A micro servo's motor needs its pinion. The steel motor shaft is 0.8 mm thick, with a flat 0.1 mm deep. With z = 0 at the face of the motor's nose, the flat runs from z 0.15 to the shaft's end at z 2.15 mm. The pinion drives an acetal wheel of 47 teeth, module 0.2, 25° flanks, shifted -0.25, whose axis is 5.6 mm away and whose teeth lie between z 0.2 and 1.0. Another wheel, its underside at z 2.55, reaches to 0.73 mm from the shaft's axis. Stall torque is 1.1 mN m and speed 18,000 rpm, with constant reversals. It must never slip or creep off the shaft. Quantity: 300,000 a year.

Centres of 5.6 mm and 47 teeth at module 0.2 leave 9 teeth for the pinion. The tooth load is tiny, 1.1 mN m / 0.9 mm = 1.2 N, so holding on to the shaft is the real task.

I make the pinion 2.0 mm long, although the wheel is only 0.8 mm thick, to grip most of the flat's length. It still ends 0.4 mm below the wheel that passes over it. The bore is 0.78 mm, a press of 0.02, and its flat takes the torque, so the drive doesn't rest on friction alone. A tapered mouth leads the shaft in.

Only 0.32 mm of wall lies between bore and tooth root. Moulded nylon is tough enough to stretch over the shaft there, and it wears well against an acetal wheel. The teeth are shifted out by 0.25 module to match the wheel, which also thickens their roots.

CAD program (CadQuery, mm):

```python
"""Motor pinion. Here z = 0 is its underside, which sits 0.15 mm above the face of the motor's nose."""

import math
import cadquery as cq

FIT = 0.05  # the mouth's cone ends this much nearer the axis than the bore's flat
LEAD_IN = 0.2

PRESSURE_ANGLE = 25
ADDENDUM, ROOT_GAP, PINION_FILLET = 1.0, 0.2, 0.45  # in modules
PINION_L = 2.0
PINION_PRESS = 0.02
PINION_FLAT = 0.1
MOTOR_SHAFT_D = 0.8


def gear_outline(m, count, shift):
    """Involute teeth with rounded roots. A pinion has a tooth on +x."""
    alpha = math.radians(PRESSURE_ANGLE)
    pitch_r = m * count / 2
    base_r = pitch_r * math.cos(alpha)
    tip_r = pitch_r + (ADDENDUM + shift) * m
    root_r = pitch_r - (ADDENDUM + ROOT_GAP - shift) * m
    foot_r = root_r + PINION_FILLET * m
    thickness = m * (math.pi / 2 + 2 * shift * math.tan(alpha))

    def half_angle(r):
        roll = math.acos(min(base_r / r, 1))
        return thickness / (2 * pitch_r) + math.tan(alpha) - alpha - math.tan(roll) + roll

    def polar(r, angle):
        return r * math.cos(angle), r * math.sin(angle)

    pitch = 2 * math.pi / count
    radii = [foot_r + (tip_r - foot_r) * k / 6 for k in range(7)]
    outline = cq.Workplane("XY").moveTo(*polar(foot_r, -half_angle(foot_r)))
    for k in range(count):
        middle = k * pitch
        rising = [polar(r, middle - half_angle(r)) for r in radii]
        falling = [polar(r, middle + half_angle(r)) for r in reversed(radii)]
        outline = (
            outline.spline(rising[1:], includeCurrent=True)
            .threePointArc(polar(tip_r, middle), falling[0])
            .spline(falling[1:], includeCurrent=True)
            .threePointArc(polar(root_r, middle + pitch / 2), polar(foot_r, middle + pitch - half_angle(foot_r)))
        )
    return outline.close()


def keyed_outline(d, flat):
    """The flatted end of a shaft, or the bore that takes it."""
    x = d / 2 - flat
    y = math.sqrt((d / 2) ** 2 - x**2)
    return cq.Workplane("XY").moveTo(x, -y).lineTo(x, y).threePointArc((-d / 2, 0), (x, -y)).close()


bore_d = MOTOR_SHAFT_D - PINION_PRESS
mouth = (
    cq.Workplane("XZ")
    .polyline([
        (0, 0),
        ((bore_d + LEAD_IN) / 2, 0),
        (bore_d / 2 - PINION_FLAT - FIT, 2 * LEAD_IN),
        (0, 2 * LEAD_IN),
    ])
    .close()
    .revolve(360, (0, 0, 0), (0, 1, 0))
)
pinion = (
    gear_outline(0.2, 9, 0.25)
    .extrude(PINION_L)
    .cut(keyed_outline(bore_d, PINION_FLAT).extrude(PINION_L))
    .cut(mouth)
)

result = pinion
```
